A slip ring sits under a tracker's hollow pan shaft, and its rotor has to turn with the shaft. The two are not perfectly in line, and the rotor's small bearings must not be pushed sideways or endways. Please design the link, 300 a year.

Heights count up from the shaft's lower end. The rotor is a plain 5 mm tube that ends at 3.3; the slip ring's fixed parts, with their screw heads, stop at −0.55. The shaft's bore is 8 mm. A keyway 3.2 mm wide runs from the bore out to a nut's thread at 6.9 mm radius, from 0 to 4.8, but an encoder disc's tab crosses it at 4.0, in to 6 mm radius. Six 1.1 mm wires, a bundle 3.8 mm across, rise from the rotor into the shaft. The halves are joined blind. The torque is only the brushes' drag.

The drag is tiny, so looseness matters more than strength. A printed PETG cap is bonded on the rotor, and one dog on it lies in the keyway.

The cap is 7.4 mm across in the 8 mm bore, and the dog 2.8 mm wide in 3.2. That leaves 0.3 and 0.2 mm a side, so the shaft turns the rotor, and a small offset between them does not push it. One dog does press sideways with the drag itself, but at 6.5 mm radius that is only 0.15 N for each N mm. The dog reaches to 6.5 mm radius and stops at 2.8, which is 1.2 mm under the encoder's tab. Its upper corners are chamfered by 0.75 mm, because it has to find the keyway unseen.

The socket is 5.1 mm wide and 3.5 deep, with 1.15 mm of wall. A lip above it stops the rotor's end and has a 4.2 mm hole for the wires. The socket runs into the lip in a 45 degree cone, so the part prints solid, standing on its mouth, with no support inside.

The model, in CadQuery:

```python
"""Slip ring driver. Bonded on the slip ring's rotor. Its dog lies in the shaft's keyway with play all round, so the rotor is turned but not pushed out of line.

The shaft's lower end lies at z = 23."""

import cadquery as cq

keyway_width = 3.2
slip_rotor_d, slip_rotor_top = 5, 26.3
driver_d, driver_z, driver_lip, driver_lip_bore, driver_lead, dog_r, dog_top = 7.4, 22.8, 1, 4.2, 0.5, 6.5, 25.8
print_play = 0.2


def turned(*profile):
    """A solid of revolution about z, from (diameter, z) corners."""
    return (
        cq.Workplane("XZ")
        .polyline([(d / 2, z) for d, z in profile])
        .close()
        .revolve(360, (0, 0), (0, 1))
    )


top, half, c = slip_rotor_top + driver_lip, keyway_width / 2 - print_play, driver_lead
bore_d = slip_rotor_d + 0.1

body = turned((0, driver_z), (driver_d, driver_z), (driver_d, top - c), (driver_d - 2 * c, top), (0, top))
dog = (
    cq.Workplane("XY", origin=(0, 0, driver_z))
    .box(dog_r, 2 * half, dog_top - driver_z, centered=(False, True, False))
    .edges("|X and >Z")
    .chamfer(1.5 * c)
)
bore = turned(
    (0, driver_z),
    (bore_d, driver_z),
    (bore_d, slip_rotor_top),
    (driver_lip_bore, slip_rotor_top + (bore_d - driver_lip_bore) / 2),
    (driver_lip_bore, top),
    (0, top),
)

result = body.union(dog).cut(bore)
```
